The robot's battery sits in a sheet-metal drawer that slides out at the back. I need the piece that keeps the pack in the drawer, also when the robot lies on its side in a van.

The pack is 220 mm wide, 110 mm front to back, 108 mm high and weighs 5 kg. The drawer's own walls hold it front and back; yours is the top and the two sides. A foam pad, 120 x 32 x 5 mm, goes on top of the pack and should be squeezed to about 3.5 mm.

From the middle of the drawer's floor, M4 studs stand 121 mm to each side and 8.5 mm high. The slide's hold-down lips begin 128 mm out, just above the floor, and nothing may foul them. On its way out the drawer passes under screw bosses, so stay below 115 mm. It stays in place unless the pack itself is changed. 120 a year.

The pack has to be held down and sideways against its own 49 N. One strip bent to a top hat does both: 1.5 mm steel, 36 mm wide, laser-cut, bent and painted.

Inside it is 222 mm wide, so the pack has 1 mm each side. The top's underside lies 111.5 mm above the floor, which leaves the pad its 3.5 mm. Outside, the strap is 113 mm high. The squeezed pad bows the top up a little, and the 2 mm under the 115 mm limit is there for that and for the paint; the bow should be measured on the first one.

The feet are 14.5 mm long and end 127 mm out, 1 mm short of the lips. Each has a 4.5 mm hole over its stud. Foot and lock nut together take 6.5 mm of the stud's 8.5. At 36 mm the strap is a little wider than the pad, so the pad is backed over its full width.

The part in FreeCAD (millimetres):

```python
"""Battery strap."""

import FreeCAD as App
import Part
from FreeCAD import Vector

SIDES = (1, -1)  # left, right
CLEAR = {2.2: 2.4, 2.9: 3.4, 3: 3.4, 4: 4.5, 5: 5.5, 6: 6.6, 8: 9}  # ISO 273 clearance holes
BATTERY = (220, 110, 108)
BOX_T = 1.5
BOX_PLAY = 1
STRAP_W = 36
STRAP_FOOT = 14.5
STRAP_STUD_X = 121
PAD_FITTED = 3.5
BOX_HALF = BATTERY[0] / 2 + BOX_PLAY + BOX_T
STRAP_H = BATTERY[2] + PAD_FITTED + BOX_T


def fillet_along_y(shape, corners, r):
    """Round the edges parallel to Y that pass through these (x, z) corners."""
    edges = [
        e for e in shape.Edges
        if e.BoundBox.YLength > 1
        and any(abs(e.CenterOfMass.x - x) < 0.01 and abs(e.CenterOfMass.z - z) < 0.01 for x, z in corners)
    ]
    return shape.makeFillet(r, edges)


def hat(half, high, foot, t, width):
    """A top-hat section that stands on z = 0; half and high are outside sizes."""
    end, inner = half + foot, half - t
    points = [
        (-end, 0), (-inner, 0), (-inner, high - t), (inner, high - t), (inner, 0), (end, 0),
        (end, t), (half, t), (half, high), (-half, high), (-half, t), (-end, t),
    ]
    outline = [Vector(x, -width / 2, z) for x, z in points]
    strip = Part.Face(Part.makePolygon(outline + outline[:1])).extrude(Vector(0, width, 0))

    # Inside radii of one thickness
    strip = fillet_along_y(strip, [(s * x, z) for s in SIDES for x, z in ((half, t), (inner, high - t))], t)
    return fillet_along_y(strip, [(s * x, z) for s in SIDES for x, z in ((inner, 0), (half, high))], 2 * t)


STRAP_STUDS = [(s * STRAP_STUD_X, 0) for s in SIDES]


def make_battery_strap():
    """It stays on the drawer, and holds the pack down and sideways."""
    strap = hat(BOX_HALF, STRAP_H, STRAP_FOOT, BOX_T, STRAP_W)
    for x, y in STRAP_STUDS:
        strap = strap.cut(Part.makeCylinder(CLEAR[4] / 2, BOX_T + 2, Vector(x, y, -1)))
    return strap


result = make_battery_strap()
Part.show(result)
```
